- Top trim over the meter door of a switchboard. It brings the strip above the door out to the door's face and covers a screw head there.
- Datum: the front frame's top left edge; x right, y back from the frame's face, z up from its top.
- Frame: a flat front and a flat top, which runs back to y 102. Pilot holes of 3.8 mm in the top at x 67.5 and 182.5, y 26.9.
- Screw head to cover: x 12, z -25, standing 4 mm out.
- Door below: top edge at z -49, face at y -25. It swings out about an upright axis.
- Right neighbour: the next trim begins at x 254. To the left the frame ends at x 0. The switchboard's end sheet reaches on to x -18, but begins behind the frame's face, at y 1.9.
- No load but its own weight and a hand.
- Indoors, damp and unheated; openings up to 2.5 mm are allowed.
- 100 a year.

This is a cover, so I keep it to one piece of 1.9 mm steel sheet: laser-cut, folded and powder-coated like a shallow box, with no press tool.

The face is 242 mm wide and stands 25 mm before the frame, level with the door. It stays 4 mm inside each end of its 250 mm place, which leaves an even joint to the next trim. Its lower edge is at z -46, so the door passes 3 mm below it.

Flanges at the sides and below run back to the frame and close the box. At the corners they meet with a hairline gap. Only at the face, where the bends end, does each corner stay open: a ball of about 2.4 mm passes, which is just under the 2.5 mm allowed. The top flange is longer, 63.9 mm. It lies on the frame's top and carries the trim. Two 5.5 mm holes take screws from above, where they don't show from the front, and 12 mm of sheet remains behind their centres.

The left flange has a slot of 2.4 x 26 mm, by which the part hangs for coating. It is narrower than the 2.5 mm allowed, so it can stay open.

The part in build123d (millimetres):

```python
"""Meter header. z counts from the floor and y from the back of the frame's front sheet: the brief's datum is at (0, -1.9, 1850)."""

from math import copysign
from build123d import *

CUT = Mode.SUBTRACT
T = 1.9  # 2 mm sheet
SCREW_HOLE = 5.5
HEIGHT = 1850
DOOR_DEPTH = 25
GAP = 4
METER_W = 250
FACE_Y = -T - DOOR_DEPTH
HEADER_Z = 1804
HEADER_SCREWS = (0.27, 0.73)
HEADER_SCREW_Y = 25
EDGE_SLOT = (-14.2, -11.8)


def header_screws(x0, x1):
    return [Pos(x, HEADER_SCREW_Y, HEIGHT + T) for x in (x0 + (x1 - x0) * share for share in HEADER_SCREWS)]


def front(y):
    """The sketch plane at y, seen from the front. It extrudes toward the viewer."""
    return Plane.XZ.offset(-y)


def pad(plane, u0, u1, v0, v1, radius, amount, mode=Mode.ADD, draft=0):
    """A rectangle with round corners, extruded."""
    with BuildSketch(plane) as outline:
        with Locations(((u0 + u1) / 2, (v0 + v1) / 2)):
            RectangleRounded(u1 - u0, v1 - v0, radius)
    extrude(outline.sketch, abs(amount), dir=plane.z_dir * copysign(1, amount), taper=draft, mode=mode)


def prism(plane, corners, amount, radius=0, mode=Mode.ADD):
    with BuildSketch(plane) as outline:
        Polygon(*corners, align=None)
        if radius:
            fillet(outline.vertices(), radius)
    extrude(outline.sketch, amount, dir=plane.z_dir, mode=mode)


def holes(places, diameter, reach=8):
    """Holes along each place's z axis, so far to both sides of it."""
    with Locations(*places):
        Cylinder(diameter / 2, 2 * reach, mode=CUT)


def tray(plane, way, u0, u1, v0, v1, closed=False, t=T, **flanges):
    """A sheet with its outer face on the plane and flanges toward that way (1 or -1), bent at a radius of t.

    A flange (left, right, low, high) is its outside height, or (height, from, to). Closed corners leave a hairline between the flanges, and a small opening where the bends end.
    """
    bend = 2 * t
    a0, a1 = u0 + bend * ("left" in flanges), u1 - bend * ("right" in flanges)
    b0, b1 = v0 + bend * ("low" in flanges), v1 - bend * ("high" in flanges)
    prism(plane, [(a0, b0), (a1, b0), (a1, b1), (a0, b1)], way * t)
    edges = {"left": (u0, plane.x_dir), "right": (u1, -plane.x_dir), "low": (v0, plane.y_dir), "high": (v1, -plane.y_dir)}
    for side, size in flanges.items():
        (edge, inward), upright = edges[side], side in ("left", "right")
        height, start, end = size if isinstance(size, tuple) else (size, b0, b1) if upright else (size, a0, a1)
        middle = (edge, (start + end) / 2) if upright else ((start + end) / 2, edge)
        across = Plane(plane.from_local_coords(middle), x_dir=inward, z_dir=inward.cross(plane.z_dir * way))
        with BuildSketch(across) as corner:
            with Locations((bend, bend)):
                Circle(bend)
                Circle(t, mode=CUT)
            Rectangle(bend, bend, align=Align.MIN, mode=Mode.INTERSECT)
        extrude(corner.sketch, (end - start) / 2, both=True)
        length = end - start + 2 * (t - 0.2) * closed
        prism(across.offset(-length / 2), [(0, bend), (t, bend), (t, height), (0, height)], length)


def edge_slot(z, length):
    """In a panel's left flange; it hangs by them for coating."""
    pad(Plane.YZ.offset(GAP), *EDGE_SLOT, z - length / 2, z + length / 2, 1, T, CUT)


width = METER_W

with BuildPart() as header:
    tray(front(FACE_Y), -1, GAP, width - GAP, HEADER_Z, HEIGHT + T, True,
         left=DOOR_DEPTH, right=DOOR_DEPTH, low=DOOR_DEPTH, high=HEADER_SCREW_Y + 12 - FACE_Y)
    holes(header_screws(0, width), SCREW_HOLE)
    if width == METER_W:
        edge_slot((HEADER_Z + HEIGHT) / 2, 26)

result = header.part
```
